The triangular floor frame of a motion platform has two parallel beams on each side. This is the one nearer the centre.

- Datum: the frame's centre, at floor level. The beam's centre line runs 600 mm out.
- Both ends butt on upright corner plates. Their inner faces are 1,040 mm from the centre, and their normals lie 60° to either side of this beam's own outward direction.
- The outer beam touches it along a plane 650 mm out. A cross member meets its inner face, 550 mm out, at mid-length.
- Corner plates, neighbouring beams and cross member are welded on. Pedestal soles and a manifold pad lie on top, 100 mm above the floor.
- Leg thrust pulls along the beam with up to 23 kN. The floor supports it from below.
- Dry hall, painted frame.
- 30 a year.

The neighbours leave a space 100 mm wide and 100 mm high, so a standard square hollow section fills it with flat faces for every weld. I take S235, 100 × 100 × 5 mm, with 10 mm outside corners. Its area is about 1,836 mm², so 23 kN gives 12.5 MPa. Stress does not settle the wall.

The corner plates stand 30° off a square cut. Each end is therefore sawn at 30°, with the longer side toward the frame's centre. The centre-line length is 2 × (1,040 − 300)/cos 30° = 1,709 mm. A saw makes both cuts without tooling.

The corner plates close the tube once it is welded. A 6 mm hole through the bottom wall at mid-length lets air heated by welding escape.

The part in FreeCAD (millimetres):

```python
"""Inner beam, along x. The origin is the middle of its centre line, 600 mm out and 50 mm above the floor; +y points to the frame's centre, and +z up."""

import math
import FreeCAD as App
import Part
from FreeCAD import Vector

BASE_OUT = 750  # middle to the outer face of a side
BEAM, BEAM_WALL, BEAM_R = 100, 5, 10
VENT = 6  # every closed tube has one underneath
CORNER_OUT = 1040  # middle to the inner face of a corner plate
COS30 = math.cos(math.radians(30))


def chord(out, limit):
    """The length of a line at that distance from the middle, between two faces at 30 degrees."""
    return 2 * (limit - out / 2) / COS30


def rounded_bar(length, w, r):
    """A square bar along x, centred on the origin, with its long edges rounded."""
    bar = Part.makeBox(length, w, w, Vector(-length / 2, -w / 2, -w / 2))
    return bar.makeFillet(r, [e for e in bar.Edges if e.BoundBox.XLength > length / 2])


INNER_OUT = BASE_OUT - 1.5 * BEAM
length = chord(INNER_OUT, CORNER_OUT)
mitre = 30

stock = length + 2 * BEAM
tube = rounded_bar(stock, BEAM, BEAM_R).cut(
    rounded_bar(stock, BEAM - 2 * BEAM_WALL, BEAM_R - BEAM_WALL)
)

# mitred ends, the +y side being the longer
slant = BEAM * math.tan(math.radians(mitre))
outline = Part.makePolygon([
    Vector(-length / 2 + slant, -BEAM, -BEAM),
    Vector(length / 2 - slant, -BEAM, -BEAM),
    Vector(length / 2 + slant, BEAM, -BEAM),
    Vector(-length / 2 - slant, BEAM, -BEAM),
    Vector(-length / 2 + slant, -BEAM, -BEAM),
])
tube = tube.common(Part.Face(outline).extrude(Vector(0, 0, 2 * BEAM)))

vent = Part.makeCylinder(VENT / 2, BEAM_WALL, Vector(0, 0, -BEAM / 2))

result = tube.cut(vent)
Part.show(result)
```
